When a technician unlatches an optical module, something at the back of its port must push it off the latch. That is this part. Measure depth from the port's mouth and height from the board.

The latched module's rear face stands at depth 47.4 mm. A connector below reaches height 5.4 and the port's roof is at 9.5, so work between them. The side walls are 14 mm apart inside and 0.25 mm thick. Each has a slot from depth 48.0 to 48.5, 2.5 mm high and centred at height 7.5, to carry the part. The rear wall is at depth 48.55.

Push with 11.5 to 22 N on a latched module, and carry no load in an empty port. It is fitted from below after the port is plated. Expect warm, dry server air and repeated swaps. Quantity: 400,000 a year.

A bow across the port uses the only free room, the 4.1 mm above the connector. It is blanked along the grain from 301 spring strip, 0.25 mm thick, and formed on a multi-slide with 1 mm inner bends.

The strip is 3.8 mm wide, which leaves 0.2 mm over the connector and 0.1 mm under the roof. Its flat crest, about 6 mm across, faces the module at depth 46.6, so a latched module presses it 0.8 mm. Legs swept back at 22° narrow to 2.4 mm ends, which lie loose in the wall slots and can slide as the bow flattens.

As a beam on 14.25 mm, it gives 48 x 193,000 x 0.00495 x 0.8 / 14.25³ = 13 N if pressed at mid-span, and about 21 N if pressed at the crest's corners. Bending reaches about 1,100 MPa. Full-hard 301 is only sure to stand about 965 MPa before it yields, so the strip must be rolled harder still, to a yield strength of at least 1,200 MPa. The force needs a test.

The part in FreeCAD (millimetres):

```python
"""Kick-out spring. x is the depth from the port's mouth less 4.5, y is 0 on the port's centre line, z is the height from the board."""

import FreeCAD as App
import Part
from FreeCAD import Vector
from math import cos, radians, sin, tan

CAGE_T = 0.25
CAGE_W = 14 + 2 * CAGE_T
SPRING_STRIP_R = 4 * CAGE_T
BOW_Z, BOW_W, BOW_CREST, BOW_ANGLE = 7.5, 3.8, 6.5, 22
BOW_LEG, BOW_END_L, BOW_END_W = 3.65, 1.15, 2.4
BOW_SEAT_X = 44
BOW_X = BOW_SEAT_X - (CAGE_W - BOW_CREST) / 2 * tan(radians(BOW_ANGLE)) - CAGE_T / 2 / cos(radians(BOW_ANGLE))


def bent(leg, width, thickness, radius):
    """A bow of strip with legs of this length, measured on its middle, and this inner bend radius."""
    angle = radians(BOW_ANGLE)
    middle, outer = radius + thickness / 2, radius + thickness
    setback = middle * tan(angle / 2)
    straight = leg - setback

    def bend(r, a, side):
        return Vector(
            BOW_X + middle - r * cos(a),
            side * (BOW_CREST / 2 - setback + r * sin(a)),
            BOW_Z - width / 2,
        )

    def tip(r, side):
        return bend(r, angle, side) + Vector(straight * sin(angle), side * straight * cos(angle), 0)

    profile = [
        Part.LineSegment(tip(outer, -1), bend(outer, angle, -1)),
        Part.Arc(bend(outer, angle, -1), bend(outer, angle / 2, -1), bend(outer, 0, -1)),
        Part.LineSegment(bend(outer, 0, -1), bend(outer, 0, 1)),
        Part.Arc(bend(outer, 0, 1), bend(outer, angle / 2, 1), bend(outer, angle, 1)),
        Part.LineSegment(bend(outer, angle, 1), tip(outer, 1)),
        Part.LineSegment(tip(outer, 1), tip(radius, 1)),
        Part.LineSegment(tip(radius, 1), bend(radius, angle, 1)),
        Part.Arc(bend(radius, angle, 1), bend(radius, angle / 2, 1), bend(radius, 0, 1)),
        Part.LineSegment(bend(radius, 0, 1), bend(radius, 0, -1)),
        Part.Arc(bend(radius, 0, -1), bend(radius, angle / 2, -1), bend(radius, angle, -1)),
        Part.LineSegment(bend(radius, angle, -1), tip(radius, -1)),
        Part.LineSegment(tip(radius, -1), tip(outer, -1)),
    ]
    wire = Part.Wire([curve.toShape() for curve in profile])
    return Part.Face(wire).extrude(Vector(0, 0, width))


bow = bent(BOW_LEG, BOW_W, CAGE_T, SPRING_STRIP_R).fuse(
    bent(BOW_LEG + BOW_END_L, BOW_END_W, CAGE_T, SPRING_STRIP_R)
).removeSplitter()

result = bow
Part.show(result)
```
